I need the lower finger of a scissor gripper for machined parts of up to 1 kg, which must not be scratched.

The pivot is an M5 screw; take its axis as zero, with forward towards the part. Two brackets hold the screw, 12.6 mm apart, reaching 11 mm forward, 45 mm back, and 12.5 mm above and below the axis. The upper finger is a 6 mm blade on the same pivot. It crosses yours in the middle plane as the gripper shuts.

A 6 mm thick link pushes your finger through an M4 screw, 9 mm behind the pivot and 33 mm below it, with up to 345 N. Over the full stroke this swings the finger up by 25.5°. The tip must then reach the centre line. Open, it must stand at least 25 mm below it.

Nobody will lubricate it. We make 1,200 a year, but the shape will change whenever a customer's parts do.

Acetal doesn't scratch metal parts and runs dry against the brackets and link. Because the shape will change with the parts, I mill it from plate and save a mould.

The finger is a fork, 18 mm wide with a 6.4 mm slot, so the 6 mm blade can close into it. A part then rests on two prongs below and one blade above, and can't tip sideways. A web along the lower edge ties the prongs together, clear of the blade and the link.

Round the pivot and the link's screw the width steps down to 12 mm, which leaves 0.3 mm on each side between the brackets. The same slot takes the link.

The swing sets the tip: 68 mm forward, it must start 68 × tan 25.5° = 32 mm below the centre line to end on it. That exceeds the 25 mm asked. At the link's screw, two cheeks of 2.8 mm bear 345 / (4 × 5.6) = 15 MPa.

The part in CadQuery (millimetres):

```python
"""The lower (white) finger. The origin lies on the pivot's axis in the middle plane; x runs to the rear, away from the part, and y up."""

import cadquery as cq


def outline(corners):
    """A sketch through corners (x, y) or (x, y, radius)."""
    points = [c[:2] for c in corners]
    sketch = cq.Sketch().polygon(points + points[:1])
    for x, y, *radius in corners:
        if radius:
            sketch = sketch.vertices(cq.selectors.NearestToPointSelector((x, y, 0))).fillet(radius[0]).reset()
    return sketch


JAW_W = 12
SLOT_W = 6.4
FORK_W = 18
FINGER_PIN = (9, 33)
PIN_HOLE = 4.1
PIVOT_HOLE = 5.1
WHITE_FINGER = [(-72, -34, 1), (-69, -42, 1), (8, -43, 6), (19, -36, 5), (8, -11, 10), (7.5, 7.5, 6), (-16, 8, 4), (-34, -17, 2.5), (-52, -16, 2), (-57, -30),
                (-60, -37, 3.5), (-68, -32.5, 1)]
WHITE_STEP = [(-17, 14), (-15, -16, 10), (0, -25, 10), (2, -48), (26, -48), (26, 14)]
WHITE_WEB = [(-68, -46), (-56, -29), (-6, -29), (0, -46)]
WHITE_PIN = FINGER_PIN[0], -FINGER_PIN[1]

web = cq.Workplane("XY").polyline(WHITE_WEB).close().extrude(SLOT_W / 2, both=True)
slot = cq.Workplane("XY").center(-25, -15).rect(110, 70).extrude(SLOT_W / 2, both=True).cut(web)
step = cq.Workplane("XY", origin=(0, 0, JAW_W / 2)).placeSketch(outline(WHITE_STEP)).extrude((FORK_W - JAW_W) / 2)
pivot_hole = cq.Workplane("XY").circle(PIVOT_HOLE / 2).extrude(FORK_W, both=True)
pin_hole = cq.Workplane("XY").center(*WHITE_PIN).circle(PIN_HOLE / 2).extrude(FORK_W, both=True)

result = (
    cq.Workplane("XY")
    .placeSketch(outline(WHITE_FINGER))
    .extrude(FORK_W / 2, both=True)
    .cut(slot)
    .cut(step)
    .cut(step.translate((0, 0, -(FORK_W + JAW_W) / 2)))
    .cut(pivot_hole)
    .cut(pin_hole)
)
```
